Design the lid over the engine and fuel filler of a slope mower, through which the engine's fan also draws its air: at least 450 cm² must stay open. It fills an opening in the roof that measures 381 mm down the slope and 603 mm across, with 11.5 mm corner radii; two weld-on hinges, each 80 mm long, sit at the upper edge 110 mm either side of the middle, and a quarter-turn latch with a 16 mm barrel stands on the centreline 345.5 mm from that edge of the opening. The lower edge rests on ledges, the hinges together hold 5 N m by friction at any angle, and 300 lids a year go out into rain and sun. At the highest cut, the fan's grass screen turns at 3600 rpm only 28 mm below the lid.

A flat plate does this job, so it is laser-cut from 2 mm aluminium 5052-H32 with no bends. At 378 × 600 mm, with 10 mm corners, it leaves 1.5 mm all round.

Twenty-four slots, 8 mm wide and at 45 degrees, fill a field of 265 × 490 mm. They add up to about 6.11 m of length, which opens some 485 cm². Set 30 mm apart across the lid, they leave bars 13.2 mm wide between them. The field stops short of the latch's 16.4 mm hole, which lies 344 mm from the hinged edge.

The slots are this narrow to keep fingers off the turning grass screen. At 12 mm wide they would call for 100 mm of distance by ISO 13857, and there are 28; at 8 mm, 20 mm is enough.

The slotted plate weighs about 0.95 kg. With the latch it pulls on the hinges with about 2 N m when level, so their 5 N m of friction holds it where the hand leaves it. All cut edges, slots included, are broken by 0.3 mm, since hands reach for them.

The part in CadQuery (millimetres):

```python
"""Hatch."""

from math import sqrt
import cadquery as cq

EDGE_BREAK = 0.3  # on the cut edges of large sheet that a hand meets
HATCH_T = 2
HATCH_AT = 78
HATCH_L = 378
HATCH_W = 600
VENT_FIELD, VENT_W, VENT_PITCH = (265, 490), 8, 30  # the width keeps fingers off the grass screen, 28 below
LATCH_AT = 422


def make_hatch(edge_break=EDGE_BREAK):
    """x = 0 is the hinged edge. The slots feed the engine's fan."""
    length, width = VENT_FIELD
    middle, count = HATCH_L / 2 - 6, int((length + width) / VENT_PITCH) - 1
    hatch = (
        cq.Workplane("XY")
        .box(HATCH_L, HATCH_W, HATCH_T, centered=(False, True, False))
        .edges("|Z")
        .fillet(10)
    )
    for k in range(count):
        y = (k - (count - 1) / 2) * VENT_PITCH
        first, last = max(-length / 2, y - width / 2), min(length / 2, y + width / 2)
        slot = (
            cq.Workplane("XY")
            .center(middle + (first + last) / 2, y - (first + last) / 2)
            .slot2D((last - first) * sqrt(2), VENT_W, -45)
            .extrude(HATCH_T)
        )
        hatch = hatch.cut(slot)
    latch = cq.Workplane("XY").center(LATCH_AT - HATCH_AT, 0).circle(8.2).extrude(HATCH_T)
    hatch = hatch.cut(latch)
    # A size of 0 leaves the edges as the laser cuts them.
    if edge_break:
        hatch = hatch.faces("|Z").edges().chamfer(edge_break)
    return hatch


result = make_hatch()
```
